Battery cover for a toy quadcopter, opened at home with a screwdriver; 200,000 a year. It carries the cell and closes the bay in the belly. Datum: ground under the craft's centre, y rearward, z up, mm.

- Bay: 18.6 wide inside, 21 outside, y −23.4 to 35.4; its walls are 1.2 thick at the ends and stop at z 11.3. Pairs of ribs at y −15, 0 and 15, 17 apart and also down to z 11.3, guide the cell's sides.
- Front wall: a slot 8.4 wide above z 12.8, free to y −26.
- Rear: M2 insert at y 39.2, face at z 11.3.
- Screw: M2 x 6, head 4, neck 1.5 x 3, with a clip 4 across and 0.4 thick. It must stay with the cover.
- Cell: 16 wide, y −20.65 to 20.85, z 8.45 to 14.95. A plug 6 wide leaves its rear end, with loose leads behind.
- Leave 1.5 in front of the cell and 1.4 below it for foam.
- Ground clearance: at least 5.
- In a 1 m fall the cell presses down with about 25 N.

Parents will open this with one hand on the craft, so I make it a tub that holds the cell, hooks in at the front and swings shut on one screw.

The tub matches the bay's 21 mm outside width. Walls and floor are 1.05 thick, and the underside is at z 6. At the front a tongue 8.2 wide and 1.3 thick laps the full thickness of the bay's wall. The front wall rises beside it as a flat face for the foam.

Behind the cell stand two stops, 1.2 thick, with 7 between them for the plug. They reach up into the bay and centre the tub with about 0.1 a side.

The screw's ear is 1.6 thick on two gussets and ends 0.4 below the insert, which is the clip's room. The clip cannot pass the 2.4 hole, so the screw stays.

ABS, moulded in two halves that part at the rim, with a step up to the tongue's underside and one down to the ear's top, is stiff enough for 25 N. I expect the rim to yield near 50 N at mid-span, which needs a test.

CAD program (build123d, mm):

```python
"""Hatch. Takes the cell, hooks over the sill by its tongue and swings shut; one captive screw locks it."""

from build123d import *

WIDTH = 100
DRAFT = 0.5
WALL = 1.05
PLAY = 0.1  # a side, between mouldings
EDGE = 0.3  # radius of broken edges, and length of lead-ins
SIDE = 10.5  # half width over the bay's side walls
INSIDE = 9.3  # half width inside the bay
HATCH_CLEAR = 2.4
CLIP_T = 0.4
HATCH_SCREW_Y = 39.2
BAY_FROM = -23.4
BAY_TO = 35.4
BAY_END = 1.2
BAY_Z = 11.3
CATCH_W, CATCH_L, CATCH_Z = 8.4, 2.6, 12.8  # a sill in the bay's front wall, for the hatch's tongue
RIB_W = 1.2
BELLY_Z, HATCH_T, HATCH_R = 6, WALL, 1.6
TONGUE_T, EAR_W, EAR_T = 1.3, 7, 1.6
STOP_GAP, STOP_Z = 7, 14  # two walls behind the cell, with room for its plug between them
HATCH_FROM, HATCH_TO = BAY_FROM + 2 * PLAY, BAY_TO + BAY_END
HATCH_Z, EAR_Z = BELLY_Z + HATCH_T, BAY_Z - CLIP_T - EAR_T
CELL_L = 41.5
BUMPER_GAP = 1.5
CELL_Y = HATCH_FROM + HATCH_T + BUMPER_GAP + CELL_L / 2
STOP_Y = CELL_Y + CELL_L / 2


def hatch_block(inset, bottom):
    """The tub's drafted outline as a solid from its rim down, so far inside its outer face."""
    with BuildPart() as block:
        with BuildSketch(Plane.XY.offset(BAY_Z)):
            with Locations((0, (HATCH_FROM + HATCH_TO) / 2)):
                RectangleRounded(2 * (SIDE - inset), HATCH_TO - HATCH_FROM - 2 * inset, HATCH_R - inset)
        extrude(amount=bottom - BAY_Z, taper=2 * DRAFT)
    return block.part


top = CATCH_Z + TONGUE_T
with BuildPart() as hatch:
    add(hatch_block(0, BELLY_Z))
    fillet(hatch.edges().group_by(Axis.Z)[0], HATCH_T)
    with BuildPart(mode=Mode.SUBTRACT) as room:
        add(hatch_block(HATCH_T, HATCH_Z))
        fillet(room.edges().group_by(Axis.Z)[0], EDGE)
    with Locations((0, HATCH_FROM, BAY_Z)):  # the front wall rises into the bay, as a flat face for the cell's bumper
        Box(2 * (SIDE - HATCH_R), HATCH_T, top - BAY_Z, align=(Align.CENTER, Align.MIN, Align.MIN))
    with BuildSketch(Plane.YZ):  # tongue, with a lead-in
        tip = BAY_FROM - CATCH_L + EDGE
        Polygon((HATCH_FROM, top), (tip, top), (tip, CATCH_Z + EDGE), (tip + 2 * EDGE, CATCH_Z), (HATCH_FROM, CATCH_Z), align=None)
    extrude(amount=CATCH_W / 2 - PLAY, both=True)
    with BuildPart():  # the stops behind the cell also centre the tub between the bay's walls
        with BuildSketch(Plane.XY.offset(HATCH_Z)):
            with Locations((STOP_GAP / 2, STOP_Y)):
                Rectangle(SIDE - HATCH_T / 2 - STOP_GAP / 2, RIB_W, align=(Align.MIN, Align.MIN))
        extrude(amount=STOP_Z - HATCH_Z, taper=DRAFT)
        with BuildSketch(Plane.XZ):
            edge = INSIDE - PLAY
            Polygon((edge, BAY_Z), (SIDE, BAY_Z), (SIDE, STOP_Z), (edge - 2 * EDGE, STOP_Z), (edge, STOP_Z - 1), align=None)
        extrude(amount=WIDTH / 2, both=True, mode=Mode.SUBTRACT)
        mirror(about=Plane.YZ)
    root = HATCH_TO - HATCH_T / 2
    with BuildSketch(Plane.XY.offset(EAR_Z)):  # the screw's ear, on two gussets
        with Locations((0, HATCH_SCREW_Y)):
            Circle(EAR_W / 2)
            Rectangle(EAR_W, HATCH_SCREW_Y - root, align=(Align.CENTER, Align.MAX))
        split(bisect_by=Plane.XZ.offset(-root), keep=Keep.BOTTOM)
        with Locations((0, HATCH_SCREW_Y)):
            Circle(HATCH_CLEAR / 2, mode=Mode.SUBTRACT)
    extrude(amount=EAR_T)
    for side in (-1, 1):
        with BuildSketch(Plane.YZ.offset(side * (EAR_W - HATCH_T) / 2)):
            Polygon((root, EAR_Z), (root, BELLY_Z + EDGE), (HATCH_SCREW_Y, EAR_Z), align=None)
        extrude(amount=HATCH_T / 2, both=True)

result = hatch.part
```
